- Lid of a vacuum valve's body; it also carries the drive.
- Datum: stem axis, and the plane z = 0 where two clamping bars bear, at x = ±18 to ±20.5, at least 52 mm long.
- Body: rim 15 by 66 mm round an 11 by 59 mm slot, at z = -0.35. On it lies a flat copper gasket, 0.5 mm thick, which needs 160 N/mm to seal.
- Screws: six M5 from below at x = ±13, y = -24, 0, 24, reaching z = 6.5; 8 kN each.
- Dowels: two of 3 mm at x = ±14.5, y = 7.5, up to z = 4.15. Only one way round may fit.
- Open gate: 10 by 56.2 mm, rising to z = 4.5, on a 10 mm stem.
- On top, at z = 7: a bellows ring with a 14 mm bore, 4.5 mm high, and a base plate with M4 screws at x, y = ±15.
- 1e-10 mbar; 200 °C, and 250 °C when the body is baked with the gate open.
- Quantity: 500 a year.

Rubber would let too much gas through, so the bonnet seals on copper with its own knife edge. It is milled from 316LN, which is much harder than the gasket and stays strong when hot.

- **Knife:** a 13.5 by 62.5 mm loop over the body's rim, 0.4 mm high, with 45° flanks and a 0.2 mm tip. The tip is lapped level with the bars' seats, so it stops after biting 0.5 - 0.35 = 0.15 mm.
- **Load:** the loop is 148 mm long and takes 148 × 160 N = 24 kN. The screws give 48 kN; the bars bear the rest.
- **Plate:** 41 by 68 by 7 mm, enough for the screws' full reach.
- **Roof:** a pocket 5.5 mm deep clears the open gate by 1 mm and leaves 1.5 mm of metal.
- **Top:** an 11 mm hole passes the stem. A 13.95 mm nipple, as high as the ring's bore, centres the ring and brings the weld to the vacuum side.
- **Dowel holes:** 3.1 mm, both off the middle, so a reversed bonnet won't go on.

The part in FreeCAD (millimetres):

```python
"""Bonnet. The knife's tip and the seats of the two clamping bars are lapped in one plane."""

import FreeCAD as App
import Part
from FreeCAD import Vector

SLOT_W = 59
FIT = 0.05
HEEL_W = 2.5
BONNET_W, BONNET_L, BONNET_T, BONNET_R = 41, 68, 7, 6
BOLT_X, BOLT_YS = 13, (-24, 0, 24)
BOLTS = [(x, y) for x in (-BOLT_X, BOLT_X) for y in BOLT_YS]
KNIFE_W, KNIFE_L, KNIFE_R, KNIFE_TIP, KNIFE_H = 13.5, 62.5, 2.5, 0.2, 0.4  # the bonnet's knife edge
KNIFE_FOOT = KNIFE_TIP + 2 * KNIFE_H
DOWEL_HOLE = 3.1
DOWEL_X = 14.5
DOWEL_Y = 7.5
DOWELS = [(DOWEL_X, DOWEL_Y), (-DOWEL_X, DOWEL_Y)]  # hold the gasket, and lead the bonnet on one way round only
ROOF_W, ROOF_H, ROOF_R = 11.4, 5.5, 2.2  # takes the top of the open gate
NIPPLE_D, NIPPLE_H, STEM_HOLE = 14, 4.5, 11
BASE_SCREWS = [(x, y) for x in (-15, 15) for y in (-15, 15)]


def rounded_rectangle(width, length, radius, z=0):
    x, y = width / 2, length / 2
    cx, cy = x - radius, y - radius
    up = Vector(0, 0, 1)
    return Part.Wire([
        Part.makeLine(Vector(-cx, -y, z), Vector(cx, -y, z)),
        Part.makeCircle(radius, Vector(cx, -cy, z), up, 270, 360),
        Part.makeLine(Vector(x, -cy, z), Vector(x, cy, z)),
        Part.makeCircle(radius, Vector(cx, cy, z), up, 0, 90),
        Part.makeLine(Vector(cx, y, z), Vector(-cx, y, z)),
        Part.makeCircle(radius, Vector(-cx, cy, z), up, 90, 180),
        Part.makeLine(Vector(-x, cy, z), Vector(-x, -cy, z)),
        Part.makeCircle(radius, Vector(-cx, -cy, z), up, 180, 270),
    ])


def rounded_block(width, length, radius, height):
    return Part.Face(rounded_rectangle(width, length, radius)).extrude(Vector(0, 0, height))


def knife_outline(grow, z):
    return rounded_rectangle(KNIFE_W + 2 * grow, KNIFE_L + 2 * grow, KNIFE_R + grow, z)


def knife():
    """An endless blunt edge with flanks of 45 degrees, tip down."""
    outer, inner = [
        Part.makeLoft([knife_outline(side * KNIFE_TIP / 2, 0), knife_outline(side * KNIFE_FOOT / 2, KNIFE_H)], True, True)
        for side in (1, -1)
    ]
    return outer.cut(inner)


def hole(x, y, diameter):
    return Part.makeCylinder(diameter / 2, BONNET_T + NIPPLE_H + 2, Vector(x, y, -1))


bonnet = rounded_block(BONNET_W, BONNET_L, BONNET_R, BONNET_T)
bonnet = bonnet.fuse(Part.makeCylinder((NIPPLE_D - FIT) / 2, BONNET_T + NIPPLE_H)).removeSplitter()

recess_w = BONNET_W - 2 * HEEL_W
bonnet = bonnet.cut(Part.makeBox(recess_w, BONNET_L + 2, KNIFE_H + 1, Vector(-recess_w / 2, -BONNET_L / 2 - 1, -1)))
bonnet = bonnet.fuse(knife()).removeSplitter()
bonnet = bonnet.cut(rounded_block(ROOF_W, SLOT_W, ROOF_R, ROOF_H))

holes = [hole(x, y, DOWEL_HOLE) for x, y in DOWELS]
holes.append(hole(0, 0, STEM_HOLE))
holes += [hole(x, y, 5) for x, y in BOLTS]
holes += [hole(x, y, 4) for x, y in BASE_SCREWS]

result = bonnet.cut(holes).removeSplitter()
Part.show(result)
```
